Nothing 1 mm thick or more may get into the middle of a pneumatic gripper, where three jaws meet over greased levers, and this plate closes the gap at any position of the jaws. It lies in a recess 1 mm deep, shaped as a 20 mm disc with three arms 12 mm wide at 120° and 2 mm radii where they meet the disc; the jaws slide along those arms, their inner ends moving between 10.2 and 3.6 mm from the centre, and each end has a slit 8.2 mm deep, open from 0.2 mm below the recess's floor to 1.0 mm above it. The gripper works at any angle, puts no load on the plate beyond its own weight, and is built 1,000 times a year.

With no load to carry, the plate only has to fit the slits and stay put. A flat piece of 0.8 mm 304 sheet, laser-cut and tumbled, leaves 0.2 mm above and below it in each slit.

Its arms reach 11.5 mm from the centre. With the jaws fully open, they still lie 1.3 mm inside the slits, so the jaws hold the plate down and it needs no screws. With the jaws shut, the slits end at 3.6 + 8.2 = 11.8 mm, which leaves 0.3 mm.

The disc is 19.6 mm across and the arms are 11.6 mm wide, 0.2 mm clear of the recess on each side. That drops in easily and is still too narrow for a 1 mm wire.

The model, in FreeCAD:

```python
"""Top cover."""

import math

import FreeCAD as App
import Part
from FreeCAD import Vector

ARMS = (90, 210, 330)
NECK_W = 12
RECESS_D = 20
RECESS_BLEND_R = 2
COVER_D, COVER_ARM_W = RECESS_D - 0.4, NECK_W - 0.4
COVER_T, COVER_REACH, COVER_CORNER_R = 0.8, 11.5, 0.5


def star_outline(d, arm_w, reach, corner_r):
    """A disc that blends into three arms: the top cover, and its recess."""
    r, w = d / 2, arm_w / 2
    pitch = 360 / len(ARMS)

    # Blend between the disc and the side of an arm along +X
    centre_y = w + RECESS_BLEND_R
    centre_x = math.sqrt((r + RECESS_BLEND_R) ** 2 - centre_y ** 2)
    centre = Vector(centre_x, centre_y, 0)
    on_disc = centre * (r / (r + RECESS_BLEND_R))
    on_side = Vector(centre_x, w, 0)
    to_middle = (on_disc + on_side) * 0.5 - centre
    blend_middle = centre + to_middle * (RECESS_BLEND_R / to_middle.Length)

    # Rounded corner at the end of the arm
    k = corner_r * (1 - math.sqrt(0.5))
    upper = [
        on_disc,
        blend_middle,
        on_side,
        Vector(reach - corner_r, w, 0),
        Vector(reach - k, w - k, 0),
        Vector(reach, w - corner_r, 0),
    ]
    lower = [Vector(p.x, -p.y, 0) for p in upper]
    arm = lower + upper[::-1]

    edges = []
    for angle in ARMS:
        turn = App.Rotation(Vector(0, 0, 1), angle)
        p = [turn.multVec(v) for v in arm]
        disc_middle = turn.multVec(App.Rotation(Vector(0, 0, 1), pitch / 2).multVec(Vector(r, 0, 0)))
        next_arm = App.Rotation(Vector(0, 0, 1), angle + pitch).multVec(arm[0])
        edges += [
            Part.Arc(p[0], p[1], p[2]).toShape(),
            Part.LineSegment(p[2], p[3]).toShape(),
            Part.Arc(p[3], p[4], p[5]).toShape(),
            Part.LineSegment(p[5], p[6]).toShape(),
            Part.Arc(p[6], p[7], p[8]).toShape(),
            Part.LineSegment(p[8], p[9]).toShape(),
            Part.Arc(p[9], p[10], p[11]).toShape(),
            Part.Arc(p[11], disc_middle, next_arm).toShape(),
        ]
    return Part.Face(Part.Wire(edges))


cover = star_outline(COVER_D, COVER_ARM_W, COVER_REACH, COVER_CORNER_R).extrude(Vector(0, 0, COVER_T))

result = cover
Part.show(result)
```
